- Upper half of the fork in which a drone's camera head tilts by 90°. The lower half meets it in the plane of the tilt axis.
- Datum: middle of that axis; x to the side, y to the rear, z up.
- Head: journals 5.8 mm across, from x = ±17 to ±19.3. Between them the head sweeps a radius of 12.4 mm to the rear.
- Servo shaft on the axis at +x: 3 mm across, with flats 2.0 mm apart from x = 19.9 to 23.6. It must be held against 20 N mm.
- Four thin leads leave the journal at -x and must pass to the rear, near x = -11.
- Drone body: two bosses come down to z = 3.4 at (±6, 16.2), for 1.7 mm screws from below.
- 200,000 a year.

Splitting the bearings along the axis lets the head be laid in from above, and both halves come out of plain moulds. ABS runs well enough against the head's journals at this slow, light duty.

Two round cheeks, 17 mm across, stand beside the head. Each has a half bearing 6.05 mm across, so the journals have 0.25 mm of play. A hollow bar behind the head joins them. It begins 13.1 mm from the axis, 0.7 mm clear of the head's sweep, and is 3.4 mm high to meet the body's bosses. Solid blocks there take the screws' clamping force. Walls are 1.1 mm.

At the front of each cheek a screw goes down into the lower half. In the cheek at +x, a rib beside it bears on the shaft's flat. It stands 0.02 mm too close, so tightening the screw pinches the shaft and takes out the play between them.

The leads run inside the hollow cheek and bar, and leave by a mouth 5 mm wide at the back.

CAD program (FreeCAD, mm):

```python
"""Upper yoke."""

import math

import FreeCAD as App
import Part
from FreeCAD import Vector

THIN = 1.1
DRAFT = 1
FINE_DRAFT = 0.6
CLEAR_D = 1.9
DRUM_X = 17
JOURNAL_R = 2.9
JOURNAL_X = 19.3
SERVO_SHAFT_D = 3
SERVO_FLATS = 2
SERVO_END_X = 23.6
CHEEK_R, CHEEK_X, DOME_R, DOME_X, CHEEK_SCREW_Y, CHEEK_SCREW_Z = 8.5, (18.3, 24), 6.9, 27, -5.4, 1.3
YOKE_H, YOKE_BAR_Y, YOKE_SCREW, YOKE_WIRE_X = 3.4, (13.1, 19.4), (6, 16.2), -13.5
SIDES = (1, -1)


def slope(degrees):
    return math.tan(math.radians(degrees))


def rect(x0, x1, y0, y1):
    return [(x0, y0), (x1, y0), (x1, y1), (x0, y1)]


def whole(half):
    """An outline from its right half."""
    return half + [(-p[0], *p[1:]) for p in reversed(half) if p[0]]


def outline(points, inset=0, z=0):
    """A closed wire through corners (x, y) or (x, y, radius), anticlockwise, moved inward by inset."""
    corners, spots = [], [Vector(p[0], p[1], z) for p in points]
    for k, p in enumerate(points):
        a = (spots[k] - spots[k - 1]).normalize()
        b = (spots[(k + 1) % len(spots)] - spots[k]).normalize()
        turn = math.atan2(a.cross(b).z, a.dot(b))
        inward = Vector(-a.y - b.y, a.x + b.x, 0).normalize()
        spot = spots[k] + inward * (inset / math.cos(turn / 2))
        r = max(p[2] - math.copysign(1, turn) * inset, 0.2) if len(p) > 2 and p[2] else 0
        run = r * math.tan(abs(turn) / 2)
        middle = spot + inward * math.copysign(r / math.cos(turn / 2) - r, turn)
        corners.append((spot - a * run, middle, spot + b * run))
    edges = []
    for before, (start, middle, end) in zip(corners[-1:] + corners, corners):
        if (start - before[2]).Length > 1e-6:
            edges.append(Part.makeLine(before[2], start))
        if (end - start).Length > 1e-6:
            edges.append(Part.Arc(start, middle, end).toShape())
    return Part.Wire(edges)


def drawn(points, z0, z1, lean, inset=0):
    """A drafted extrusion: the outline holds at z0 and narrows by lean toward z1."""
    foot = outline(points, inset, z0)
    if lean:
        return Part.makeLoft([foot, outline(points, inset + (z1 - z0) * slope(lean), z1)], True, True)
    return Part.Face(foot).extrude(Vector(0, 0, z1 - z0))


def pin(x, y, z0, z1, d, lean=0):
    """A round boss or core pin: d across at z0, narrowing by lean toward z1."""
    h = z1 - z0
    if lean:
        return Part.makeCone(d / 2, d / 2 - h * slope(lean), h, Vector(x, y, z0))
    return Part.makeCylinder(d / 2, h, Vector(x, y, z0))


def turned(profile):
    """The upper half of a solid of revolution about X, from its half section (x, radius)."""
    face = Part.Face(outline(profile))
    return face.revolve(Vector(0, 0, 0), Vector(1, 0, 0), 180).removeSplitter()


def pair(solid):
    return [solid, solid.mirror(Vector(0, 0, 0), Vector(1, 0, 0))]


def yoke_body(inset=0):
    """The upper half of the yoke: two cheeks, their straps and the bar behind the head."""
    (x0, x1), (y0, y1), i = CHEEK_X, YOKE_BAR_Y, inset
    cheek = turned([
        (x0 + i, 0),
        (DOME_X - i, 0),
        (DOME_X - i - 0.2, DOME_R - i - 0.3, 3 - i),
        (x1 - i, DOME_R - i),
        (x1 - i - 0.1, CHEEK_R - i, 0.5),
        (x0 + i + 0.25, CHEEK_R - i, 0.5),
    ])
    strap = whole([(x0 - 2.5, y0), (x0 + 0.3, y0 - 2.8), (x0 + 0.3, 4), (x1 - 0.3, 4), (x1 - 0.3, y0, 3), (x0 - 1.5, y1, 3)])
    return drawn(strap, 0, YOKE_H - i, 2, i).multiFuse(pair(cheek)).removeSplitter()


def yoke_notches():
    """The two bearings of the head, and the mouth for its leads"""
    mouth = drawn(rect(YOKE_WIRE_X, YOKE_WIRE_X + 5, YOKE_BAR_Y[1] - 2, YOKE_BAR_Y[1] + 1), 0, 1.6, 0)
    return [*pair(turned(rect(DRUM_X, JOURNAL_X + 0.5, 0, JOURNAL_R + 0.125))), mouth]


x0, x1 = CHEEK_X
boss_y = CHEEK_SCREW_Y + 2.7
core = yoke_body(THIN / 2)
bearings = pair(turned(rect(DRUM_X + 0.2, x0 + 0.5, 0, JOURNAL_R + 1.2)))

half = yoke_body().cut(yoke_body(THIN)).removeSplitter()
for s, bearing in zip(SIDES, bearings):
    x = s * (x0 + x1) / 2
    screw_x = s * YOKE_SCREW[0]
    boss = drawn(rect(x - 2.6, x + 2.6, -CHEEK_R, boss_y), 0, CHEEK_R, -2).common(core)
    bar_boss = drawn(rect(screw_x - 2, screw_x + 2, YOKE_BAR_Y[0] + 0.6, YOKE_BAR_Y[1] - 0.6), 0, YOKE_H - 0.5, 0)
    for solid in (boss, bearing, bar_boss):
        half = half.fuse(solid).removeSplitter()
    half = half.cut(pin(screw_x, YOKE_SCREW[1], 0, YOKE_H, CLEAR_D))
    half = half.cut(pin(x, CHEEK_SCREW_Y, 0, 2, CLEAR_D))
    half = half.cut(pin(x, CHEEK_SCREW_Y, CHEEK_SCREW_Z, CHEEK_R, 3.4, -FINE_DRAFT)).removeSplitter()
for notch in yoke_notches():
    half = half.cut(notch)
half = half.removeSplitter()

# A rib from the screw's boss pinches the flats of the servo's shaft when the halves are screwed shut; fore and aft the shaft finds its own place
rib = drawn(rect(SERVO_END_X - 2.4, SERVO_END_X - 0.8, boss_y - 0.6, 4), 0, CHEEK_R, -DRAFT).common(core)
half = half.fuse(rib).removeSplitter()
shaft = drawn(rect(JOURNAL_X + 0.5, SERVO_END_X + 0.3, -SERVO_SHAFT_D / 2 - 0.3, SERVO_SHAFT_D / 2 + 0.3), 0, SERVO_FLATS / 2 - 0.02, 0)

result = half.cut(shaft).removeSplitter()
Part.show(result)
```
